- One rod for two duties in a robot's extending forearm; 240 a year.
- Fixed duty: three rods tie two walls whose faces are 163 mm apart, and a carriage slides on them in 6.7 mm bores.
- Moving duty: three rods of the same length join the carriage to a tool plate and slide through 6.8 mm holes in the front wall.
- Ends: an M4 screw enters each end by up to 10.1 mm.
- Worst load, run out: 3 N at the tool face, 141 mm beyond the front wall, shared by three rods. The rods stand free over 134 mm.
- Thrust along the rods: up to 120 N.
- All rods in a set must be of one length, or the carriage binds.
- Dry indoor use; low weight matters.

Both duties ask for a smooth, light bar with a thread in each end. Drawn aluminium tube, 6.35 mm outside with a 3.15 mm bore, has the sliding surface as bought, and its bore is only 0.15 mm under an M4's tapping size. An M4 thread needs at least 3.24 mm inside its crests, so each end is first drilled out to 3.3 mm, 16 mm deep. The work is sawing, drilling, tapping and tumbling.

Each rod is sawn to 163 mm against a stop, which keeps a set equal. The threads are 13 mm deep, so a screw that enters 10.1 mm never bottoms.

Run out, each rod carries 3 x 141/3 = 141 N mm at the front wall. With a second moment of 75 mm⁴ that is 6 MPa, and the tip bends by about 0.15 mm. At a thread 1.2 mm of wall is left. Should one rod take the whole 120 N, its 19 mm² there would see 6 MPa.

Using one rod for both duties means one saw setting and one spare.

The part in CadQuery (millimetres):

```python
"""Rod. 1/4 x 1/8 in tube, tapped at both ends."""

import cadquery as cq

T = 6  # plywood of the wall where the fixed rods begin; set to the measured thickness of each batch
FORE_END = 266
STEPPER_X = 97
ROD_D, ROD_BORE, ROD_L, ROD_THREAD = 6.35, 3.15, FORE_END - STEPPER_X - T, 13


rod = (
    cq.Workplane("XY")
    .circle(ROD_D / 2)
    .circle(ROD_BORE / 2)
    .extrude(ROD_L)
    .cut(cq.Workplane("XY").circle(4 / 2).extrude(ROD_THREAD))
    .cut(cq.Workplane("XY").workplane(offset=ROD_L - ROD_THREAD).circle(4 / 2).extrude(ROD_THREAD))
)

result = rod
```
